Design the part that carries two electrodes, a centre and a ring round it, 0.15 mm behind the foil of a 10 Torr vacuum gauge; the foil is free over 46 mm diameter, and the difference between the electrodes gives the pressure. Measured from the foil, the part rests at 3.66 mm on a shim over three pads and is clamped at 6.16 mm, both between 42 and 45.8 mm diameter, with 560 N; below the shim it has a 42 mm bore to pass through, above it a 46 mm bore, and two contact springs 1.7 mm across press on its back at 7.66 mm, at radii of 7 and 12.5 mm but at no fixed angle. At 310 kPa absolute the foil lies on it and pushes with up to 429 N, and it lives in sealed vacuum at 100 °C after a 250 °C bake; 3,000 a year.

Alumina insulates the electrodes, stands the bake and makes a hard stop for the foil. The disc is pressed, fired, ground and then metallised. The ceramic's face stands 3.66 − 3.5 = 0.16 mm from the foil, and electrodes 0.01 mm thick leave the gap of 0.15 mm.

The centre electrode is 22 mm across, where the foil bows most. The ring runs from 32 to 36 mm; at its mean radius the bow is 1 − 17²/23² = 45% of the centre's, so the two differ clearly. Moats 1 mm wide and 0.5 mm deep bound them.

The body is 40.5 mm across and 8 mm high. A 45.8 mm lip, 2.5 mm thick, takes the clamp. The 560 N exceeds the foil's 429 N, so the disc stays seated.

On the back, two circular tracks 3.5 mm wide meet the springs at any angle, with 0.9 mm to spare each side. A 1 mm hole joins the inner track to the centre electrode; a short spur and a second hole join the outer track to the ring.

The model, in build123d:

```python
"""Electrode disc. z = 0 is the ceramic's front face, 0.16 mm behind the foil, and z runs away from the foil; the metal is not drawn."""

from build123d import *

LEDGE_H = 1.5
STACK_D = 45.8
SPACER_H = 2
DISC_D, DISC_H, LIP_T = 40.5, 8, 2.5
CENTRE_D, ANNULUS, MOAT_W, MOAT_DEPTH = 22, (32, 36), 1, 0.5
TRACK_RADII, TRACK_W, VIA_D = (7, 12.5), 3.5, 1
NOSE_H = LEDGE_H + SPACER_H  # the height of the pads' top above the foil, so the shim alone sets the gap
UP = (Align.CENTER, Align.CENTER, Align.MIN)


def rod(d, z0, z1, mode=Mode.ADD):
    with Locations((0, 0, z0)):
        Cylinder(d / 2, z1 - z0, align=UP, mode=mode)


def bore(d, z0, z1, at=((0, 0),)):
    with Locations(*at):
        rod(d, z0, z1, Mode.SUBTRACT)


stock = 0

(inner, outer), via = TRACK_RADII, sum(ANNULUS) / 4
with BuildPart() as p:
    rod(DISC_D + 2 * stock, -stock, DISC_H)
    rod(STACK_D + 2 * stock, NOSE_H - stock, NOSE_H + LIP_T + stock)
    with BuildSketch(Plane.XZ):  # moats bound the two electrodes: 27 pF each, with their tracks and edge fields
        with Locations(*[(d / 2, 0) for d in (CENTRE_D + MOAT_W, ANNULUS[0] - MOAT_W, ANNULUS[1] + MOAT_W)]):
            Rectangle(MOAT_W, 2 * MOAT_DEPTH)
        with Locations(*[(r, DISC_H) for r in TRACK_RADII]):  # metallised tracks: the contact springs find them at any angle of the disc
            Rectangle(TRACK_W, 2 * MOAT_DEPTH)
    revolve(axis=Axis.Z, mode=Mode.SUBTRACT)
    with BuildSketch(Plane.XY.offset(DISC_H)):  # spur from the outer track to the ring electrode's via
        with Locations((0, (outer + via) / 2)):
            SlotCenterToCenter(via - outer, 2 * VIA_D, rotation=90)
    extrude(amount=-MOAT_DEPTH, mode=Mode.SUBTRACT)
    bore(VIA_D, -stock, DISC_H, [(0, inner), (0, via)])

result = p.part
```
